Two heavy rectangular connectors bring power and signals into a robot's base. They sit on a plate that closes the rear of a cast box and comes off with everything mounted on it.

Positions from the plate's centre, in mm:
- Box end: 132.6 × 159.6 outside, opening 116 × 143, M4 threads at ±59 across, ±53 up.
- Two upright connectors at ±30 across, 3.5 below centre. Each needs an opening of 35 × 65 and M4 fixings at 32 × 83.
- Circuit board inside, on two M3 standoffs at ±33 across, 53.5 up.
- Clip of a battery cell: one M3 screw on the centre line, 36.5 below.
- Bracket of the cable bundle: M4 screws on the centre line, 8.5 below and 5.5 above. Its foot is 20 wide, centred on that line. It carries a 50 N side pull 77 from the plate.
- No loose nuts inside. Splashes and dust outside.
- 300 a year.

Everything here hangs on one flat sheet, so the choice is its thickness. Without nuts, the sheet itself has to hold the threads. In 4 mm S235 an M4 screw gets a full diameter of thread.

The bracket loads those threads most. Its screws stand one above the other, so a side pull tips it over the edge of its foot, 10 mm from both: 50 N × 77 mm over 10 mm is 385 N, or about 190 N on each screw, which is little for M4 in steel.

The outline, the two 35 × 65 openings and the plain holes are laser cut. Holes that are tapped or take a pressed-in standoff are drilled, for a clean wall and a true size.

The outline is 133 × 160 mm with 9 mm corners, so it covers the box's end and stands over by only 0.2 mm a side. Between the two openings a 25 mm web remains, and the bracket and the clip both sit on its line.

CAD program (CadQuery, mm):

```python
"""Connector plate."""

import cadquery as cq

CLEARANCE = {3: 3.4, 4: 4.5, 5: 5.5, 6: 6.6, 8: 9, 10: 11, 12: 14}
BOX_W, BOX_H, BOX_Z, BOX_R = 136, 163, 116.5, 10  # BOX_Z is its middle
BOX_LID_T = 4
SOCKET_Y, SOCKET_Z = 30, 113  # rectangular connectors, housing size 10B: cut-out 35 x 65, holes 32 x 83
SOCKET_CUT = (35, 65)
SOCKET_HOLES = (32, 83)


def corners(u, v):
    return [(u, v), (-u, v), (-u, -v), (u, -v)]


BOARD_HOLES = 66
BOARD_Z = 170
CELL_Z = 60
HARNESS_Z = 104
AT_SOCKETS = [(y, SOCKET_Z - BOX_Z) for y in (-SOCKET_Y, SOCKET_Y)]
BOX_LID_SCREWS = corners(59, 53)
SOCKET_SCREWS = [(u + x, v + y) for u, v in AT_SOCKETS for x, y in corners(SOCKET_HOLES[0] / 2, SOCKET_HOLES[1] / 2)]
CLIP_SCREW = [(0, CELL_Z - BOX_Z + 20)]
HARNESS_SCREWS = [(0, HARNESS_Z - BOX_Z - x) for x in (-4, -18)]
STANDOFFS = [(x, BOARD_Z - BOX_Z) for x in (-BOARD_HOLES / 2, BOARD_HOLES / 2)]
CLINCH_HOLE = 4.2

sockets = (
    cq.Workplane("XY")
    .pushPoints(AT_SOCKETS)
    .rect(*SOCKET_CUT)
    .extrude(BOX_LID_T)
    .edges("|Z")
    .fillet(2)
)

result = (
    cq.Workplane("XY")
    .rect(BOX_W - 3, BOX_H - 3)
    .extrude(BOX_LID_T)
    .edges("|Z")
    .fillet(BOX_R - 1)
    .cut(sockets)
    .faces(">Z")
    .workplane(origin=(0, 0, 0))
    .pushPoints(STANDOFFS)
    .hole(CLINCH_HOLE)
    .pushPoints(BOX_LID_SCREWS)
    .hole(CLEARANCE[4])
    .pushPoints(SOCKET_SCREWS + HARNESS_SCREWS)
    .hole(4)
    .pushPoints(CLIP_SCREW)
    .hole(3)
)
```
